Inside a drone's receiver box, a shelf carries the electronics above the battery. It also ties the box's front and rear frames together. x runs rearward and y sideways from the box's centre; heights count from the shelf's underside.
- Frames: inner faces at x = ±72.06, with M3 screws through them at y = ±60, height 11.
- Receiver board: 128 × 104 mm, centred at y = 40, holes at ±59 and ±47 from its centre.
- Computer: centred at (-22, -64), holes at ±38 and ±23.
- Power converter: M3 threads in its base at (45, -51) and (45, -77).
- A lamp lead passes down at (-50, -23).
- About 0.3 kg of units, 2 g landings. The battery is 5.7 mm below.

The frames need upright faces to screw to and the boards a flat one. A tray with two upturned lips gives both from one sheet: laser-cut 5052-H32, 1.9 mm thick, bent twice to a 2 mm inside radius.

It is 144.1 mm long over the lips, to fit between the frames, and 200 mm wide. The lips are 17 mm high. They hold the frame screws' nuts at height 11 and stiffen the sheet along both ends, and pointing up they take none of the gap above the battery.

Nuts and board standoffs are pressed into 4.2 mm holes, so nobody has to hold a nut inside the box. The converter is screwed flat on the sheet, which spreads its heat, through two 3.4 mm holes. A 16 mm hole passes the lamp lead.

CAD program (OpenSCAD, mm):

```openscad
// Box shelf.

$fn = 96;
eps = 0.01;

CLEAR_3 = 3.4;
CLINCH_HOLE = 4.2;
SIDES = [1, -1];
MODULE_SCREW = 13;
BOX_X = 80;
BEND_R = 2;
FRAME_T = 7.94;
FRAME_X = BOX_X - FRAME_T;
SHELF_Z = 172;
SHELF_T = 1.9;
SHELF_Y = 100;
SHELF_LIP = 17;
SHELF_SCREW_Y = 60;
SHELF_SCREW_Z = 183;
SHELF_WAY = [-50, -23];
SHELF_WAY_D = 16;
RECEIVER_AT = [0, 40];
RECEIVER_HOLES = [59, 47];
COMPUTER_AT = [-22, -64];
COMPUTER_HOLES = [38, 23];
CONVERTER_AT = [45, -64];

function corners(a, b, at = [0, 0]) =
    [for (i = SIDES, j = SIDES) at + [i * a, j * b]];

function pair(at) = [for (s = SIDES) at + [0, s * MODULE_SCREW]];

RECEIVER_SPOTS = corners(RECEIVER_HOLES[0], RECEIVER_HOLES[1], RECEIVER_AT);
COMPUTER_SPOTS = corners(COMPUTER_HOLES[0], COMPUTER_HOLES[1], COMPUTER_AT);

// Holes through a floor of thickness t.
module through(spots, d, t) {
    for (spot = spots)
        translate([spot[0], spot[1], -eps])
            cylinder(d = d, h = t + 2 * eps);
}

module lip_holes() {
    for (spot = corners(FRAME_X - SHELF_T / 2, SHELF_SCREW_Y))
        translate([spot[0], spot[1], SHELF_SCREW_Z - SHELF_Z])
            rotate([0, 90, 0])
                cylinder(d = CLINCH_HOLE, h = SHELF_T + 2 * eps, center = true);
}

// Rectangle with its two lower corners rounded.
module section(inset) {
    r = BEND_R + SHELF_T - inset;
    half = FRAME_X - inset;
    translate([0, inset])
        hull() {
            for (s = SIDES)
                translate([s * (half - r), r])
                    circle(r);
            translate([-half, r])
                square([2 * half, SHELF_LIP - r]);
        }
}

module shelf() {
    difference() {
        rotate([90, 0, 0])
            linear_extrude(2 * SHELF_Y, center = true)
                difference() {
                    section(0);
                    section(SHELF_T);
                }
        through(concat(RECEIVER_SPOTS, COMPUTER_SPOTS), CLINCH_HOLE, SHELF_T);
        through(pair(CONVERTER_AT), CLEAR_3, SHELF_T);
        through([SHELF_WAY], SHELF_WAY_D, SHELF_T);
        lip_holes();
    }
}

shelf();
```
